The 4.97 mm ground rod of a small air cylinder needs a bearing at the front of the body, where a boss 8.6 mm across has a 6.72 mm hole 3.1 mm deep, open to the front; the bottom 1.4 mm of it belongs to a 5 × 1 mm O-ring that this part must hold in. Ahead of the boss's face, fixed steel walls stand 0.85 mm away, from 3.1 mm off the axis outward, and a cross head on the rod comes to within 1 mm at the end of its stroke. The rod slides 4.2 mm at 100 mm/s in grease, with up to 130 N sideways when one jaw meets the part first, and 1,000 are wanted yearly.

A sideways load on a short greased bearing calls for phosphor bronze. The piece is turned in one chucking, so bore and spigot run true, then parted off and faced.

The 6.70 mm spigot slips into the hole and is 1.7 mm long. Its end forms the front wall of the O-ring's gland, so the ring drops in from the front and needs no internal groove. A flange 8.4 mm across and 0.8 mm thick lies on the boss. It stops 0.05 mm short of the walls ahead, which keep the bush in against the seal's push of about 11 N at 7 bar, with no press fit. The cross head clears the flange by 0.2 mm while it lies on the boss, and still by 0.15 mm when the seal has pushed it against the walls.

The flange also lengthens the bearing to about 2.4 mm, so 130 N gives 130 / (5 × 2.4) = 11 MPa.

The model, in CadQuery:

```python
"""Rod bush. The flange's seat lies on z = 0, and the spigot stands on it."""

import cadquery as cq

SLIP = 0.02  # the boss's hole is this much larger than the spigot
BOSS_X = 9.4
ROD_D = 5
GLAND_D, GLAND_FLOOR = 6.72, 12.5  # open to the front: the rod's O-ring drops in, and is squeezed 12%
THIN_GROOVE = 1.4
BUSH_D, BUSH_FLANGE_D, BUSH_FLANGE_T = GLAND_D - SLIP, 8.4, 0.8
BUSH_L = GLAND_FLOOR - THIN_GROOVE - BOSS_X
DOWEL_CHAMFER = 0.1

bore, spigot, flange = ROD_D / 2, BUSH_D / 2, BUSH_FLANGE_D / 2
result = (
    cq.Workplane("XZ")
    .polyline([
        (bore, -BUSH_FLANGE_T), (flange, -BUSH_FLANGE_T), (flange, 0), (spigot, 0), (spigot, BUSH_L - DOWEL_CHAMFER),
        (spigot - DOWEL_CHAMFER, BUSH_L), (bore + DOWEL_CHAMFER, BUSH_L), (bore, BUSH_L - DOWEL_CHAMFER),
    ])
    .close()
    .revolve(360, (0, 0, 0), (0, 1, 0))
)
```
